We need the strut for the lower right leg of a life-size standing figure, 50 a year. The leg never moves.

Its foot is welded to the level top of an upright stub, 30 mm square. From there the leg's axis rises 412 mm, leaning 2.4° to the figure's left and 2.3° back, to the knee. The knee has a spigot 23.3 mm square and 50 mm long that enters the strut's square upper end. Its corners are chamfered 2.5 mm, and a groove 2 mm deep runs down the middle of its left face, to clear a weld seam. Two M6 bolts cross it from side to side, 15 and 38 mm below that end.

Armour shells sit on the front and rear faces, 30 mm apart. M4 screws draw them together through the strut at 57, 175 and 355 mm below the upper end.

It carries 400 N along its axis and 60 N·m of bending at the foot. Use is indoors and dry.

The spigot needs a square bore, and the shells need flat faces 30 mm apart. Stock welded tube, 30 × 30 × 3 mm in S235, gives both: its 24 mm bore takes the 23.3 mm spigot, whose chamfers clear the bore's round corners. The tube's weld seam must lie on the figure's left, where the spigot has its groove, so the tube is turned that way before it is sawn and drilled. It also welds readily to the stub.

The two leans add up to a cut 3.3° from square. Sawing the lower end to that angle lets it sit flat on the stub's level top, so the weld has no wedge-shaped gap. The upper end is square.

Holes go right through: 6.6 mm from side to side for the knee bolts, 4.5 mm from front to back for the shells. The highest shell hole lies 57 mm down and so misses the 50 mm spigot.

The section at the lowest hole is stressed most. Taking the full 60 N·m there, 60 / 2.08 cm³ = 29 MPa, and the axial load adds about 1 MPa. S235 yields at 235. It is painted black after welding.

CAD program (CadQuery, mm):

```python
"""Right shin post.

z runs up the leg's axis from the hip, so the upper end lies at z = -425; x is to the figure's left, y to its back.
"""

import cadquery as cq

ORIGIN = (0, 0, 0)
X, Y, Z = (1, 0, 0), (0, 1, 0), (0, 0, 1)
SIDES = {"Left": 1, "Right": -1}
PELVIS_AT, PELVIS_TURN, PELVIS_DROP = (-12, 5, 1000), -18, 6
ANKLE_AT = {"Left": (273, 28), "Right": (-142, 20)}
FOOT_TURN = -6
THREAD = {4: (0.7, 4.5, 9.1, 7, 3), 6: (1.0, 6.6, 13.5, 10, 5)}
BASE_T = 12
PAD_H = 3
FLOOR_Z = PAD_H + BASE_T
POST, POST_WALL, POST_R = 30, 3, 5  # welded square tube EN 10305-5: its bore is 23.4 at the least, with round corners and a seam
ANKLE_Z, HIP_AT = 160, (101, 14, 0)
KNEE_BOTTOM = -425
KNEE_BOLTS = {"shin": (KNEE_BOTTOM - 15, KNEE_BOTTOM - 38)}
SHIN_SCREWS = (-600, -780)
GUARD_SCREW = -482

name = "Right"

PELVIS = cq.Location(PELVIS_AT) * cq.Location(ORIGIN, Z, PELVIS_TURN) * cq.Location(ORIGIN, Y, PELVIS_DROP)
FOOT = cq.Location((*ANKLE_AT[name], FLOOR_Z)) * cq.Location(ORIGIN, Z, FOOT_TURN)
ANKLE = FOOT * cq.Location((0, 0, ANKLE_Z))
HIP = cq.Vector((PELVIS * cq.Location((SIDES[name] * HIP_AT[0], *HIP_AT[1:]))).toTuple()[0])

leg_z = (HIP - cq.Vector(ANKLE.toTuple()[0])).normalized()
foot_x = cq.Plane(FOOT).xDir
LEG = cq.Location(cq.Plane(HIP, foot_x - leg_z * foot_x.dot(leg_z), leg_z))


def bar(low, high, width, radius):
    """Square bar with round corners from low to high."""
    return (
        cq.Workplane("XY", origin=(0, 0, low))
        .rect(width, width)
        .extrude(high - low)
        .edges("|Z")
        .fillet(radius)
    )


def post(low, high, along_x, along_y, slant):
    """Square tube from low to high, with cross holes: (z, thread) along x, and z alone along y, for M4. What lies beyond the plane "slant", the way its normal points, is sawn off."""
    tube = bar(low, high, POST, POST_R).cut(bar(low, high, POST - 2 * POST_WALL, POST_R - POST_WALL))
    tube = tube.cut(cq.Workplane(slant).rect(4 * POST, 4 * POST).extrude(200))
    for z, thread in along_x:
        tube = tube.cut(cq.Workplane("YZ").center(0, z).circle(THREAD[thread][1] / 2).extrude(POST, both=True))
    for z in along_y:
        tube = tube.cut(cq.Workplane("XZ").center(0, z).circle(THREAD[4][1] / 2).extrude(POST, both=True))
    return tube


# The plane in which the leg's post meets the ankle stub
post_slant = cq.Plane(LEG.inverse * ANKLE * cq.Location(ORIGIN, X, 180))

result = post(-900, KNEE_BOTTOM, [(z, 6) for z in KNEE_BOLTS["shin"]], (GUARD_SCREW, *SHIN_SCREWS), post_slant)
```
